A cable harness 24 mm thick climbs the right side of a robot's arm, bends over the edge and ends on top in a bought splitter. We need the piece under that splitter, which also keeps the harness from dropping against the arm. Measured from the splitter's centre and the machined pad's face, the pad ends 39 mm to the right. The harness's underside is 3 mm above the pad's level 110 mm out, and 30 mm below it 165 mm out. On the way out the harness also swings toward the arm's rear: its middle lies 8 mm behind the splitter's centre 110 mm out, and about 55 mm behind it 165 mm out. The splitter's foot is 76 × 28 mm, with two M8 screws 56 mm apart along the arm, into threads in the pad. A fitter may lean on the outer end with 200 N. One per robot, 600 a year.

The harness falls away as it leaves the arm, so its support is a strip with one bend: flat on the pad, then sloping down at 22°. The slope ends 165 mm out and lies lower than the harness all the way, from 18 mm at 110 mm out to about 7 mm at the end. The cable moves freely and rests on the strip only when it sags. But it leaves the strip over the rear edge, 40 mm behind the centre, roughly 150 mm out, and on a square edge a sagging harness would chafe as the arm moves. So the upper edges along the strip's rear side and its outer end have a radius of 2 mm, ground before painting. That leaves 38 mm of flat behind the centre, just enough for the splitter's foot.

It is laser cut from S235 and painted. The strip is 80 mm wide, just over the splitter's 76 mm foot, and two 9 mm holes let the splitter's screws clamp it.

The fitter's hand sets the thickness of 5 mm. From the pad's edge the end reaches out 126 mm, so 200 N bends the strip by 200 × 126 / (80 × 5² / 6) = 76 MPa. With 3 mm sheet it would be about 210 MPa, too near the 235 MPa yield.

CAD program (build123d, mm):

```python
"""Cable guide."""

import math
from typing import NamedTuple
from build123d import *

WAYS = {"+x": (1, 0, 0), "-x": (-1, 0, 0), "+y": (0, 1, 0), "-y": (0, -1, 0), "+z": (0, 0, 1), "-z": (0, 0, -1)}
CLEAR = {3: 3.4, 4: 4.5, 5: 5.5, 6: 6.6, 8: 9, 10: 11, 12: 13.5, 16: 17.5, 20: 22, 24: 26}


def across(axis, level=0):
    """The sketch plane square to an axis. Its (u, v) are (y, z) across x, (x, z) across y, and (x, y) across z."""
    return {"x": Plane.YZ, "y": Plane.XZ, "z": Plane.XY}[axis].offset(-level if axis == "y" else level)


BRACKET_T = 3
STAY_T = 5


def outline(corners):
    """A face bounded by straight lines through (u, v) corners; (u, v, r) rounds a corner."""
    spots, runs = [Vector(c[0], c[1]) for c in corners], []
    for k, corner in enumerate(corners):
        here, r = spots[k], corner[2] if len(corner) > 2 else 0
        back, on = (spots[k - 1] - here).normalized(), (spots[(k + 1) % len(spots)] - here).normalized()
        half = math.radians(back.get_angle(on)) / 2
        runs.append([here + back * r / math.tan(half), here + (back + on).normalized() * (r / math.sin(half) - r), here + on * r / math.tan(half)] if r else [here])
    edges = []
    for run, following in zip(runs, runs[1:] + runs[:1]):
        if len(run) == 3:
            edges.append(Edge.make_three_point_arc(*run))
        if (following[0] - run[-1]).length > 1e-6:
            edges.append(Edge.make_line(run[-1], following[0]))
    return Face(Wire(edges))


def disc(d, about=(0, 0)):
    return Face(Wire.make_circle(d / 2, Plane((*about, 0))))


def faces_of(sketch):
    return [sketch] if isinstance(sketch, Face) else list(sketch) if isinstance(sketch[0], Face) else [outline(sketch)]


def prism(sketch, axis, start, end, mode=Mode.ADD):
    """Extrudes corners, a face or a list of faces along an axis."""
    extrude([across(axis, start) * f for f in faces_of(sketch)], end - start, dir=WAYS["+" + axis], clean=False, mode=mode)


class Strip(NamedTuple):
    """Sheet of one width, bent along the (x, z) corners of its middle. holes: (diameter, x, y) in level legs."""
    path: list
    width: float
    holes: list
    thickness: float = BRACKET_T


CABLE_GUIDE = Strip([(-165, -40), (-62, STAY_T / 2), (50, STAY_T / 2)], 80, [(CLEAR[8], 0, s * 28) for s in (1, -1)], STAY_T)
strip = CABLE_GUIDE

spots, t = [Vector(*p) for p in strip.path], strip.thickness
normals = [Vector(0, 0, 1).cross(b - a).normalized() for a, b in zip(spots, spots[1:])]
sides = []
for s in (1, -1):
    corners = [(*(p + (m + n) * (s * t / 2 / (1 + m.dot(n)))),)[:2] + (0 if m is n else t if s * m.cross(n).Z > 0 else 2 * t,) for p, m, n in zip(spots, normals[:1] + normals, normals + normals[-1:])]
    sides += corners[::s]
with BuildPart() as part:
    prism(sides, "y", -strip.width / 2, strip.width / 2)
    prism([disc(d, spot) for d, *spot in strip.holes], "z", -100, 300, Mode.SUBTRACT)
    # A sagging harness rubs on the upper edges of the rear side (+y) and the outer end; the rear one's radius runs on round the bend and down the slope
    rear_side, end_edge = part.faces().sort_by(Axis.Y)[-1], part.edges().sort_by(Axis.X)[0]
    fillet([rear_side.edges().sort_by(Axis.Z)[-1], end_edge], 2)

result = part.part
```
